This is the lowest deck of a 250 g quadcopter. It clamps four rotor arms from below and forms the floor of the camera cage. Positions are in mm from the craft's centre, with the nose toward -x.

- Arms lie on its upper face. M2 screws pass at (±13.4, ±18.3) and (±10, ±10).
- Each arm root presses down with up to 27 N at its inner screw.
- Two standoffs stand on it, on M2 screws at (-19.7, ±11).
- Two upright side plates, 1.5 thick, have their inner faces at y = ±9.5. Each has two slots, 4.16 long and 2.1 high, centred at x = -36.5 and -29.7, and must sit there without rocking.
- A radio receiver (10 × 18) is taped on at x = -33.7, and a capacitor (8 × 12) glued on at x = -25.3.
- A nose skid begins at about x = -39.5.
- Damp grass, 0 to 40 °C; 5,000 a year.

The plate has to join arms and cage in one flat piece, so I rout it from 2 mm phenolic laminate. At exactly 2 mm it enters the 2.1 mm slots with 0.1 mm to spare, but ordinary sheet may run nearly 0.2 mm over and then won't go in. So the sheet must be ordered at no more than 2.05 mm, and gauged before it is routed.

Four rounded lobes reach out under the outer arm screws, so each arm is backed at both of its screws. Forward, the plate narrows to 19 mm and fits between the side plates, with floor enough for the receiver and the capacitor. Two tabs on each side reach 1.5 mm out, flush with the side plates' outer faces. They are 4.2 mm long for 4.16 mm slots, a push fit that stops rocking, and their outer corners are rounded 0.3 mm to start them.

A cutter can't leave a square corner at a tab's root, so 1.2 mm reliefs clear it and the side plate seats fully. The front tabs end flush with the front edge and need a relief only behind. Cheeks 13.8 mm from the centreline carry the standoffs. All screw holes are 2.2 mm; an 8 mm window is cut at the centre.

The part in OpenSCAD (millimetres):

```openscad
// Bottom plate. Under the arms, and forward between the side plates, which its tabs key. z = 0 is its underside.

$fn = 96;

MOTOR_X = 46;
MOTOR_Y = 63;
REACH = norm([MOTOR_X, MOTOR_Y]);
SIDES = [-1, 1];
CORNERS = [for (sx = SIDES, sy = SIDES) [sx, sy]];
BOTTOM_T = 2;
PLATE_T = 1.5;
M2_CLEAR = 2.2;
STACK_PITCH = 20;  // 20 x 20 controller pattern
STACK_HOLES = [for (c = CORNERS) c * STACK_PITCH / 2];
FRONT_HOLES = [for (s = SIDES) [-19.7, s * 11]];
ARM_SCREW_U = 22.7;
LOBE_R = 3.6;
CAGE_W = 19;  // micro camera standard
CAGE_IN = CAGE_W / 2;
CAGE_OUT = CAGE_W / 2 + PLATE_T;
RELIEF_D = 1.2;
TAB_LEAD_IN = 0.3;
TABS_X = [-36.5, -29.7];
TAB_L = 4.2;
FLANK_Y = 9.6;
FLANK_R = 8.5;
SADDLE_X = 13.5;
BOTTOM_CHEEK = [[-22.4, CAGE_IN, 0.55], [-22.4, 13.8, 2.5], [-15.7, 13.8, 0.8]];
WINDOW_D = 8;

function reversed(list) = [for (i = [len(list) - 1:-1:0]) list[i]];
function rest(list) = [for (i = [1:len(list) - 1]) list[i]];

// The points that round corner p, between its neighbours a and b, to radius r.
function rounded(a, p, b, r) =
    r == 0 ? [p] :
    let (
        u = (a - p) / norm(a - p),
        v = (b - p) / norm(b - p),
        half_angle = acos(u * v) / 2,
        centre = p + (u + v) / norm(u + v) * r / sin(half_angle),
        start = p + u * r / tan(half_angle) - centre,
        from = atan2(start.y, start.x),
        sweep = sign(cross(v, u)) * (180 - 2 * half_angle),
        steps = max(2, ceil($fn * abs(sweep) / 360))
    )
    [for (i = [0:steps]) let (t = from + sweep * i / steps) centre + r * [cos(t), sin(t)]];

// A face through corners [x, y, radius].
module outline(corners) {
    n = len(corners);
    xy = [for (c = corners) [c[0], c[1]]];
    polygon([
        for (i = [0:n - 1])
            each rounded(xy[(i + n - 1) % n], xy[i], xy[(i + 1) % n], corners[i][2])
    ]);
}

function flipped(corners) = [for (c = reversed(corners)) [c[0], -c[1], c[2]]];

module symmetric(half) {
    outline(concat(half, flipped(half)));
}

// x and y of a place on the arm in that corner.
function on_arm(u, v, sx = 1, sy = 1) =
    let (c = MOTOR_X / REACH, s = MOTOR_Y / REACH)
    [sx * (u * c - v * s), sy * (u * s + v * c)];

// The corners of the two lobes and the flank between them, which both clamp plates share.
function arm_lobes() =
    let (rear = [
        for (v = reversed(SIDES))
            let (p = on_arm(ARM_SCREW_U + LOBE_R, v * LOBE_R))
            [p.x, p.y, LOBE_R - 0.1]
    ])
    concat(
        [for (c = reversed(rear)) [-c[0], c[1], c[2]]],
        [[0, FLANK_Y, FLANK_R]],
        rear
    );

ARM_HOLES = [for (c = CORNERS) on_arm(ARM_SCREW_U, 0, c.x, c.y)];

tab = [[-1, CAGE_IN, 0], [-1, CAGE_OUT, TAB_LEAD_IN], [1, CAGE_OUT, TAB_LEAD_IN], [1, CAGE_IN, 0]];
tabs = rest([for (x = TABS_X, c = tab) [x + c[0] * TAB_L / 2, c[1], c[2]]]);  // the first tab is flush with the front edge
roots = rest([for (x = TABS_X, dx = SIDES) x + dx * (TAB_L + RELIEF_D) / 2]);

module plate() {
    linear_extrude(BOTTOM_T)
        difference() {
            symmetric(concat(tabs, BOTTOM_CHEEK, arm_lobes(), [[SADDLE_X, 10, 3]]));
            for (x = roots, s = SIDES)
                translate([x, s * CAGE_IN]) circle(d = RELIEF_D);
            for (p = concat(ARM_HOLES, STACK_HOLES, FRONT_HOLES))
                translate(p) circle(d = M2_CLEAR);
            circle(d = WINDOW_D);
        }
}

plate();
```
